Closing the tank of a crop-spraying drone is a job for wet gloves, many times a day. This cap does it. Datum: the top of the gasket, with the neck below.

- Neck: polyethylene, 90 mm thread with 3 mm pitch, 18.5 mm long. Its rim is 1.6 mm below the datum, and its flange begins 24.6 mm below.
- Gasket: a flat silicone ring, 90 × 78 mm, 2 mm thick and squeezed to 1.6.
- Air valve: a bought rubber valve that snaps into a 6 mm hole in a panel 4 mm thick. It lets air in as the tank empties.
- The liquid sloshes against the cap in flight, and none may come out.
- Pesticides, fertiliser and sun.
- 200 a year, so no costly tooling.

At 200 a year I turn the cap from black, UV-stabilised polypropylene bar; plain PP turns brittle in the sun, and a cracked cap would let pesticide out. PP stands up to farm chemicals and is stiffer than the neck's polyethylene, which helps a wide flat top to press evenly on its gasket.

The top is 4 mm thick, as the valve needs, with a 6 mm hole in the middle. The skirt hangs 17 mm down and stays 7.6 mm clear of the neck's flange, so the gasket always closes first. The lower 11 mm are threaded, between three and four turns. Above that, a relief 91 mm wide gives the threading tool somewhere to run out and leaves room round the gasket.

The wall is 6 mm, which makes the cap 102 mm across, a good size for a gloved hand. Eighteen round flutes, 1 mm deep, give the grip. They stop 6 mm above the lower edge, so the open end keeps its full ring.

The part in FreeCAD (millimetres):

```python
"""Filler cap."""

import math
import FreeCAD as App
import Part
from FreeCAD import Vector

Z = Vector(0, 0, 1)


def polar(radius, angle):
    return radius * math.cos(math.radians(angle)), radius * math.sin(math.radians(angle))


FLUTE_D = 10
FLUTE_DEPTH = 1
FILLER_D = 90
LID_WALL = 6
LID_TOP = 4
LID_SKIRT = 17
LID_RELIEF = 6
LID_GRIP = 6
VENT_D = 6


def turn(profile):
    """Revolves a closed run of (diameter, place along the axis)."""
    points = [Vector(d / 2, 0, at) for d, at in profile]
    section = Part.Face(Part.makePolygon(points + points[:1]))
    return section.revolve(Vector(0, 0, 0), Z, 360)


def flute_places(d, count):
    return [polar(d / 2 + FLUTE_D / 2 - FLUTE_DEPTH, k * 360 / count) for k in range(count)]


def flute(shape, d, count, start, end):
    """Shallow round grips along a cylinder."""
    bars = [Part.makeCylinder(FLUTE_D / 2, end - start, Vector(x, y, start)) for x, y in flute_places(d, count)]
    return shape.cut(bars)


def lid_flutes(d):
    return d // 5


d = FILLER_D
top = LID_TOP
hole = VENT_D

outside = d + 2 * LID_WALL
lid = turn([(hole, top), (outside - 3, top), (outside, top - 1.5), (outside, -LID_SKIRT), (d, -LID_SKIRT), (d, -LID_RELIEF), (d + 1, -LID_RELIEF), (d + 1, 0), (hole, 0)])
lid = flute(lid, outside, lid_flutes(d), LID_GRIP - LID_SKIRT, top)

result = lid.removeSplitter()
Part.show(result)
```
